Pupils connect and swap motor wires in this twelve-way terminal housing with nothing but a small screwdriver, on a low-voltage board that carries at most 1 A a way. Its twelve solder pins are 0.9 mm in diameter, in one row at 3.5 mm pitch; each belongs to a metal cage 2.7 mm wide, 3.6 mm deep and 4.2 mm high that stands 1 mm above the board and has a 2.6 mm screw head on top. Wires 1.2 mm thick arrive level with the board from one long side, 3 mm up, and 500 housings are used a year.

The housing must insulate twelve metal cages, stop them turning under the screwdriver and stand the heat of soldering. Moulded PA66 does all three, and at 500 a year it comes from a catalogue maker's standing tool.

The block is 6.8 mm deep, 8.5 mm high and 42.4 mm long over its body. Each way has a 2.7 mm wide chamber, open on the wire side so that the wire reaches the cage, with 0.8 mm of plastic between neighbours. A 2.9 mm well above it clears the screw head and guides the blade. A 0.9 mm hole in the 1 mm floor takes the solder pin. A cage is 3.6 mm deep, too much for the 2.9 mm well, so it is pushed in from the wire side, where a closed floor would stop its pin. A slot 1 mm wide therefore runs through the floor from the wire side to the pin hole. The screw, put in last through the well, keeps the cage from sliding back out.

The upper long sides lean inwards. Keys on one end and grooves on the other are there to gang blocks into longer rows. The grooves are 0.3 mm deep, so keys of 0.5 mm would hold two blocks 0.2 mm apart. These stand out 0.25 mm, and are 0.1 mm narrower and shorter than the grooves, so that the blocks close. The pins on either side of the joint are then 3.9 mm apart, not 3.5 mm, and a board for a longer row must be drilled to suit. This board takes a single block, so its own holes stay as they are.

The model, in CadQuery:

```python
"""Motor terminal. Screw terminal at 3.5 pitch; the wires enter from -y."""

import cadquery as cq

TERMINAL_PITCH = 3.5
TERMINAL_H = 8.5
TERMINAL_D = 6.8
STRIP_WAYS = 12


def row(count, pitch):
    return [(k - (count - 1) / 2) * pitch for k in range(count)]


def ways_at(y, z):
    """A workplane at height z with a point at y for each way."""
    return cq.Workplane("XY", origin=(0, y, z)).rarray(TERMINAL_PITCH, 1, STRIP_WAYS, 1)


half, end = TERMINAL_D / 2, STRIP_WAYS * TERMINAL_PITCH / 2 + 0.2
housing = (
    cq.Workplane("YZ")
    .polyline([(-half, 0), (-half, 5.5), (0.7 - half, TERMINAL_H), (half - 0.4, TERMINAL_H), (half, 5.5), (half, 0)])
    .close()
    .extrude(end, both=True)
)

# keys and grooves by which blocks are ganged
keys = (
    cq.Workplane("YZ", origin=(-end, 0, 0))
    .pushPoints([(y, 4.4 / 2) for y in row(2, half)])
    .rect(0.9, 4.4)  # smaller than the grooves, so that blocks close
    .extrude(-0.25)
)
grooves = (
    cq.Workplane("YZ", origin=(end, 0, 0))
    .pushPoints([(y, 4.5 / 2) for y in row(2, half)])
    .rect(1, 4.5)
    .extrude(-0.3)
)
housing = housing.union(keys).cut(grooves)

housing = (
    housing
    .cut(ways_at((1.8 - half) / 2, 1).rect(2.7, half + 1.8).extrude(4.2))
    .cut(ways_at(0, 5).circle(2.9 / 2).extrude(TERMINAL_H - 5))
    .cut(ways_at(0, 0).circle(0.9 / 2).extrude(1))
    .cut(ways_at(-half / 2, 0).rect(1, half).extrude(1))  # way in for the cage's solder pin
)

result = housing
```
